- Stops a spring-driven plunger at the end of each shot.
- Energy per stop: 0.08 J, at most one every second.
- The plunger strikes with a flat tooth, 7 mm high, which overlaps the buffer by about 9 mm in depth.
- Datum: the striking face. Behind it lies a pocket, 12 mm long, 12.4 high and 10.4 deep.
- The tooth comes in at the striking face. Shoulders narrow the pocket there to 8.6 mm in height, central to it, but only in the 3 mm of depth next to the bore; the rest of that face is open at the full 12.4 mm. When the plunger is drawn back, the buffer must not follow it out.
- It is put in once, before the pocket is closed, and can't be glued or screwed there.
- The pocket's wall toward the bore is the barrel's liner. A slot in it, 8.6 mm high, lets the tooth through and ends 7.5 mm behind the striking face. Liner and plunger come out for washing.
- Indoors, 10 to 30 °C.
- Needed: one a year.

Rubber can't be compressed in volume, only pushed aside, so a block that filled its pocket would be a hard stop. I leave it room to bulge.

The body is 10 mm high in a 12.4 mm pocket, which gives 1.2 mm above and below. A foot at the far end, 3 mm long and 12.2 high, keeps it central. The whole profile is laser-cut from 10 mm EPDM sheet.

It fills the pocket's 12 mm length, so the plunger always stops at the same place. I expect a shot to squeeze it by about a fifth, 2.4 mm. The peak force is then 2 × 0.08 J / 2.4 mm ≈ 67 N. The tooth then pushes 7 × 9 × 2.4 ≈ 150 mm³ of rubber aside, and the pocket has about 280 mm³ free.

At 10 mm high, it can't slip out between the shoulders, 8.6 mm apart: they overlap it by 0.7 mm above and below, over 3 mm of its depth. With liner and plunger out for washing, it can drop out toward the bore, so see that it sits in its pocket before the liner goes back.

CAD program (CadQuery, mm):

```python
"""Buffer. Stops the plunger. Its foot centres it in its pocket, and leaves it room to bulge.

X runs in from the striking face, Y is the height, from the middle, and Z the depth, away from the bore."""

import cadquery as cq

PLAY = 0.2  # the foot's, in the pocket's height
BUFFER_LEN = 12
BUFFER_H = 10
BUFFER_T = 10
BUFFER_ROOM = 2.4
BUFFER_FOOT = 3
FROM_LEFT = (False, True, False)

buffer = (
    cq.Workplane("XY")
    .box(BUFFER_LEN, BUFFER_H, BUFFER_T, centered=FROM_LEFT)
    .union(
        cq.Workplane("XY", origin=(BUFFER_LEN - BUFFER_FOOT, 0, 0))
        .box(BUFFER_FOOT, BUFFER_H + BUFFER_ROOM - PLAY, BUFFER_T, centered=FROM_LEFT)
    )
)

result = buffer
```
